A short upright shaft in a printer's bed drive has a belt pulley above and another below. This part holds its two bearings on a folded steel bracket.

Heights are from the bracket's underside, in mm.

- Bracket: 2 thick, with a 28.3 hole on the axis, and three M4 nuts at 120° on a radius of 21.
- Bearings: two of type 608 (8 x 22 x 7).
- Upper pulley: begins at 18, belt centre at 27. Lower pulley: begins at -3, belt centre at -9.5.
- At a stall the upper belt pulls 490 N forward and the lower one 140 N rearward.
- The bracket's front edge is 29.5 from the axis, and a motor begins 49 behind it.
- The bearings must not creep in their seats.
- Dry, indoors. 300 a year.

The belts try to tilt the shaft, so the bearings should stand well apart. I put one flush with each end of a 17 mm body, with their centres 10 mm apart. The upper one then takes (490 x 23.5 + 140 x 13) / 10 = 1330 N, close to the static 1370 N of a 608. That is the limit of this layout.

The body is turned from 6061 bar in two chuckings, one seat from each end. The seats are bored to 21.99 mm for a light press fit, and a rib with an 18 mm bore between them stops both outer rings.

A 28 mm spigot centres the body in the bracket. Above it, a flange 52 mm across and 4 mm thick takes the three screws and spreads the tilting load. The 30 mm barrel leaves 4 mm of wall round the upper bearing, and room for the screw heads.

The part in build123d (millimetres):

```python
"""Jack housing."""

import math
from build123d import *

X, Y, Z = Vector(1, 0, 0), Vector(0, 1, 0), Vector(0, 0, 1)
SHEET_T = 2
M3 = 3
M4 = 4
M5 = 5
M6 = 6
CLEAR = {M3: 3.4, M4: 4.5, M5: 5.5, M6: 6.6}
LEAD_IN, SEAT_FIT = 0.5, 0.01  # bearing seats are M7
LARGE_BEARING = (8, 22, 7, 12.5)
JACK_HOUSING_D, JACK_FLANGE_D, JACK_FLANGE_T, JACK_SPIGOT_D, JACK_HOUSING_H, JACK_SCREW_R = 30, 52, 4, 28, 17, 21  # for two 608 bearings
JACK_WAIST = LARGE_BEARING[1] - 4  # between the two seats
JACK_SCREWS = [(JACK_SCREW_R * math.sin(k * math.tau / 3), -JACK_SCREW_R * math.cos(k * math.tau / 3)) for k in range(3)]
CUT = Mode.SUBTRACT
UPRIGHT = (Align.CENTER, Align.CENTER, Align.MIN)


def spots(points, way, level):
    """Points (the two other coordinates, in the order x, y, z) on the plane square to way at that level."""
    return [(level, u, v) if way.X else (u, level, v) if way.Y else (u, v, level) for u, v in points]


def facing(point, way, x_dir=None):
    return Plane(point, x_dir=x_dir or (Y if way.X else X), z_dir=way).location


def pegs(d, points, way, level, length, mode=Mode.ADD):
    with Locations(*[facing(p, way) for p in spots(points, way, level)]):
        Cylinder(d / 2, length, align=UPRIGHT, mode=mode)


def holes(d, points, way, level, depth):
    pegs(d, points, way, level, depth, CUT)


def turned(profile, mode=Mode.ADD):
    """A body of revolution about z through (diameter, z)."""
    with BuildSketch(Plane.XZ) as section:
        Polygon(*[(d / 2, z) for d, z in profile], align=None)
    revolve(section.sketch, Axis.Z, mode=mode)


_, outside, width, _ = LARGE_BEARING
h, c, rim, seat, waist = JACK_HOUSING_H, LEAD_IN, SHEET_T + JACK_FLANGE_T, outside - SEAT_FIT, JACK_WAIST
with BuildPart() as housing:
    turned([(seat + 2 * c, 0), (JACK_SPIGOT_D - 2 * c, 0), (JACK_SPIGOT_D, c), (JACK_SPIGOT_D, SHEET_T), (JACK_FLANGE_D, SHEET_T), (JACK_FLANGE_D, rim),
            (JACK_HOUSING_D, rim), (JACK_HOUSING_D, h - c), (JACK_HOUSING_D - 2 * c, h), (seat + 2 * c, h), (seat, h - c), (seat, h - width),
            (waist, h - width), (waist, width), (seat, width), (seat, c)])
    holes(CLEAR[M4], JACK_SCREWS, Z, 0, rim)

result = housing.part
```
